Where a signal cable leaves a small plastic switch case, something has to close the hole and keep its edge off the jacket.

- Hole: 4.6 mm, in a wall 1.5 mm thick
- Cable: round, 3.5 mm, threaded through after this part is in place
- Pushed in by hand from outside, and must then stay put
- Cable pull is taken by a clamp inside the case, so only bending and light tugs arrive here
- An adjusting hole nearby limits it to 8 mm across outside
- Workshop dust, 5 to 50 °C
- 30,000 a year

Moulded NBR does the whole job in one soft ring that snaps into the wall.

The neck is 4.7 mm in the 4.6 mm hole and the bore is 3.4 mm on the 3.5 mm cable, so both gaps close with light pressure. The neck is 1.55 mm long for a 1.5 mm wall, which seats it without buckling.

Outside, a 5.8 mm flange 1.4 mm high covers the hole's edge and supports the cable where it bends. Inside, a lip of the same diameter stands 0.6 mm past the hole all round. Below it the nose tapers to 4.6 mm, so a thumb can start it. The lip folds into the empty bore on the way through. Once the cable fills that bore, the lip can no longer fold back.

The model, in build123d:

```python
"""Grommet."""

from build123d import *

CABLE_D = 3.5
GROMMET_D = 5.8
GROMMET_NECK = 4.6


def turn(corners, mode=Mode.ADD):
    """Revolves (diameter, height) corners about z."""
    with BuildSketch(Plane.XZ) as section:
        Polygon(*[(d / 2, z) for d, z in corners], align=None)
    revolve(section.sketch, Axis.Z, mode=mode)


with BuildPart() as grommet:
    turn([(CABLE_D - 0.1, 1.4), (GROMMET_D - 0.6, 1.4), (GROMMET_D, 1.1), (GROMMET_D, 0), (GROMMET_NECK + 0.1, 0), (GROMMET_NECK + 0.1, -1.55),
          (GROMMET_D, -1.55), (GROMMET_D, -1.8), (GROMMET_NECK, -2.4), (CABLE_D - 0.1, -2.4)])

result = grommet.part
```
